Rotating core of an encoder, sitting on the end of a motor shaft. Datum: the open end that goes on first, z = 0.

The shaft has a 1:10 taper, 9 mm in diameter at z = 0, ending at z = 9 with an M4 thread in its end. An M4 socket screw with a 7 mm head pulls the hub on; the key reaches it from above through a 9 mm hole. For service the hub must come off without pulling on anything else. Two bearings of 15 mm bore and 5 mm width are bonded on from z = 0.5, with 1 mm between them. Above them sit a glass code disc (34 mm outside) and a ring magnet (18 mm), both with 12 mm bores and 1 mm thick, bonded on. A circuit board begins at z = 17.5.

Speed up to 4000 rpm, bearing preload 20 N. The disc must run true to the bearings. Needed: 10,000 a year.

Taper, bearing journal and disc seat have to share an axis, so this is a lathe part. Stainless 303 turns cleanly and won't rust on the taper. Journal and taper are cut in one chucking, and the disc's seat is then cut with the journal held in a collet.

The journal is 14.97 mm, to leave room for adhesive, with a 17.5 mm shoulder at z = 11.5 where the upper bearing ends. Above it a flange 26 mm across supports the glass. An 11.96 mm spigot centres disc and magnet and ends at z = 15.8, 1.7 mm under the board.

A 3 mm web starts at z = 10, 1 mm beyond the shaft's end, so the screw can draw the taper tight before anything bottoms. The web is tapped M6, which the M4 screw passes freely. To free the hub, an M6 x 30 cap screw in the same hole, threaded to the head, bears on the shaft's end, clear of its thread, and pushes the taper apart. Its end is faced flat and chamfered to 4.7 mm across, and its 10 mm head stays above the board. A set screw won't do: its point is 4 mm at most and would spoil the mouth of the M4 thread.

CAD program (OpenSCAD, mm):

```openscad
// Encoder hub. An M4 screw through its web draws it on the taper. The web is tapped M6:
// that screw bears on the shaft's end, clear of its M4 thread, and frees the hub.

$fn = 96;

ENCODER_BEARING = [15, 24, 5];
SLIP = 0.04;
BOND = 0.03;
TAPER_D = 9;
TAPER = 0.1;  // encoder taper 1:10
TAPER_L = 10;
CODE_BORE = 12;
CODE_T = 1;
POLE_RING_T = 1;
SPINDLE_STEPS = [[17.5, 11.5], [26, 12.5], [CODE_BORE - SLIP, 13.8]];
SPINDLE_WEB = 3;
SPINDLE_BORE = 8;
JACK_THREAD = 6;
SPINDLE_L = SPINDLE_STEPS[2][1] + CODE_T + POLE_RING_T;

// The outside from the taper's mouth up, and the inside from the top down.
module encoder_hub_profile() {
    r = (ENCODER_BEARING[0] - BOND) / 2;
    web = TAPER_L + SPINDLE_WEB;
    outside = [
        [r - 0.3, 0],
        [r, 0.3],
        [r, SPINDLE_STEPS[0][1]],
        [SPINDLE_STEPS[0][0] / 2, SPINDLE_STEPS[0][1]],
        [SPINDLE_STEPS[0][0] / 2, SPINDLE_STEPS[1][1]],
        [SPINDLE_STEPS[1][0] / 2, SPINDLE_STEPS[1][1]],
        [SPINDLE_STEPS[1][0] / 2, SPINDLE_STEPS[2][1]],
        [SPINDLE_STEPS[2][0] / 2, SPINDLE_STEPS[2][1]],
        [SPINDLE_STEPS[2][0] / 2, SPINDLE_L]
    ];
    inside = [
        [SPINDLE_BORE / 2, SPINDLE_L],
        [SPINDLE_BORE / 2, web],
        [JACK_THREAD / 2, web],
        [JACK_THREAD / 2, TAPER_L],
        [(TAPER_D - TAPER * TAPER_L) / 2, TAPER_L],
        [TAPER_D / 2, 0]
    ];
    polygon(concat(outside, inside));
}

module hub() {
    rotate_extrude() encoder_hub_profile();
}

hub();
```
